On top of a toy quadcopter sits a clear dome with two jobs: it scatters light, and it brings infrared echoes from walls on all sides to one upward-facing receiver.

Heights are from the floor, on the craft's axis. The shell's roof has a round hole of 34.3, its underside is at 44.2, and the shell is 42 wide inside. The board's top face is at 38.3. Screw bosses, 3.2 across, stand at (±19.3, ±7). The receiver's lens is a ball of radius 2 centred at 52.1 on the axis. Echoes arrive level. Propeller tips pass 20 from the axis at height 54.

A barometer chip, 1 high, lies on the board 17.7 out at 245° from x. A foam pad, 5 × 5 × 4, must press on it by 0.7.

A cage keeps walls and floors away. The price is tight. We need 100,000 a year.

Polystyrene is clear, cheap and bends light strongly. It is brittle, but here the cage takes the knocks. The dome is injection moulded, at least 0.85 mm thick, with an outer radius of 17 mm.

The receiver looks up, and the echoes come level, so the crown holds a well with a conical floor. The cone slopes at 40°. A level ray meets it at 50° from the normal; polystyrene reflects everything beyond about 39°, so no coating is needed, and the ray turns 80° downward. The well ends at 55.1 mm, 1 mm above the lens.

Inside, rows of 20 flat facets scatter the light. A flange lies under the roof, notched round the screw bosses so that the dome cannot turn. Four legs stand on the board and hold the flange up. A short fifth one ends at 42.6 mm, which presses the foam by the 0.7 mm asked for.

The model, in CadQuery:

```python
"""Light dome."""

import math
import cadquery as cq

DRAFT = 0.6  # degrees, on walls and bosses
WALL = 0.8
DIAGONALS = (225, 315, 45, 135)  # degrees from x, where the four legs stand
BOSS_D = 3.2
TOP_Z = 45
LENS_R, LENS_Z, LENS_WALL, FACETS, FACET_ROWS = 17, 44, 0.85, 20, (0, 17, 34, 50, 66, 80)
FLANGE_R, FLANGE_T, LENS_LEG_W = 19.2, 0.9, 3
WELL_R, WELL_Z, WELL_TIP_R, CONE_Z, CONE_ANGLE = 4, 55.1, 0.3, 56.2, 40
BOARD_T = 0.8
BOARD_Z = 37.5
BOARD_TOP = BOARD_Z + BOARD_T
BOARD_SCREWS = [(x, y) for x in (-19.3, 19.3) for y in (-7, 7)]
BARO_PAD = (5, 5, 4)
BARO_DENT = 0.7
BARO_R = 17.7
BARO_ANGLE = 245
BARO_H = 1


def lean(height, angle=DRAFT):
    return abs(height) * math.tan(math.radians(angle))


def polar(r, angle, z=0):
    return cq.Vector(r * math.cos(math.radians(angle)), r * math.sin(math.radians(angle)), z)


def turned(profile):
    """A body of revolution about an upright axis, from its (radius, height) corners."""
    return cq.Workplane("XZ").polyline(profile).close().revolve(360, (0, 0), (0, 1))


def pin(d, z0, z1):
    """A round boss, d across at z0; it narrows toward z1."""
    return turned([(0, z0), (d / 2, z0), (d / 2 - lean(z1 - z0), z1), (0, z1)])


def fin(angle, r0, r1, z0, z1, thick):
    """A radial web that is thinnest at z0."""
    more = 2 * lean(z1 - z0)
    return (
        cq.Workplane(cq.Plane(((r0 + r1) / 2, 0, z1), (1, 0, 0), (0, 0, -1)))
        .rect(r1 - r0 + more, thick + more)
        .extrude(z1 - z0, taper=DRAFT)
        .rotate((0, 0, 0), (0, 0, 1), angle)
    )


BARO_SEAT_Z = BOARD_TOP + BARO_H + BARO_PAD[2] - BARO_DENT


def facets(z0):
    """The room in the light dome: rows of flat facets that scatter the light."""
    r = LENS_R - LENS_WALL
    rows = [(r + lean(LENS_Z - z0, 1), z0)] + [
        (r * math.cos(math.radians(a)), LENS_Z + r * math.sin(math.radians(a))) for a in FACET_ROWS
    ]
    rings = [[polar(radius, 360 * k / FACETS, z) for k in range(FACETS)] for radius, z in rows]
    sides = [(a[k - 1], a[k], b[k], b[k - 1]) for a, b in zip(rings, rings[1:]) for k in range(FACETS)]
    faces = [
        cq.Face.makeFromWires(cq.Wire.makePolygon(corners, close=True))
        for corners in (*sides, rings[0], rings[-1])
    ]
    return cq.Workplane(obj=cq.Solid.makeSolid(cq.Shell.makeShell(faces)))


def well():
    """The hollow of the dome's well, down to its cone."""
    r, top = WELL_R - LENS_WALL, LENS_Z + LENS_R + 1
    rim = CONE_Z + lean(r - WELL_TIP_R, CONE_ANGLE)
    return turned([(0, CONE_Z), (WELL_TIP_R, CONE_Z), (r - lean(top - rim), rim), (r, top), (0, top)])


def make_light_dome():
    """Its flange lies under the upper shell, keyed on the board's bosses; four legs stand on the board, and a short one holds the barometer's pad."""
    top = TOP_Z - WALL
    middle = LENS_R * math.sqrt(0.5)
    dome = (
        cq.Workplane("XZ")
        .moveTo(0, LENS_Z + LENS_R)
        .threePointArc((middle, LENS_Z + middle), (math.sqrt(LENS_R**2 - (top - LENS_Z) ** 2), top))
        .lineTo(FLANGE_R, top)
        .lineTo(FLANGE_R, top - FLANGE_T)
        .lineTo(0, top - FLANGE_T)
        .close()
        .revolve(360, (0, 0), (0, 1))
        .cut(facets(top - FLANGE_T - 1))
        .union(pin(2 * WELL_R, LENS_Z + LENS_R - LENS_WALL + 0.1, WELL_Z))
        .cut(well())
    )
    for angle in DIAGONALS:
        dome = dome.union(fin(angle, LENS_R + 0.3, LENS_R + 1.3, BOARD_TOP, top - 0.4, LENS_LEG_W))
    dome = dome.union(fin(BARO_ANGLE, BARO_R - 1.2, BARO_R + 1.2, BARO_SEAT_Z, top - 0.4, BARO_PAD[1] - 0.4))
    bosses = (
        cq.Workplane("XY", origin=(0, 0, top))
        .pushPoints(BOARD_SCREWS)
        .circle(BOSS_D / 2 + 0.25)
        .extrude(2, both=True)
    )
    return dome.cut(bosses)


result = make_light_dome()
```
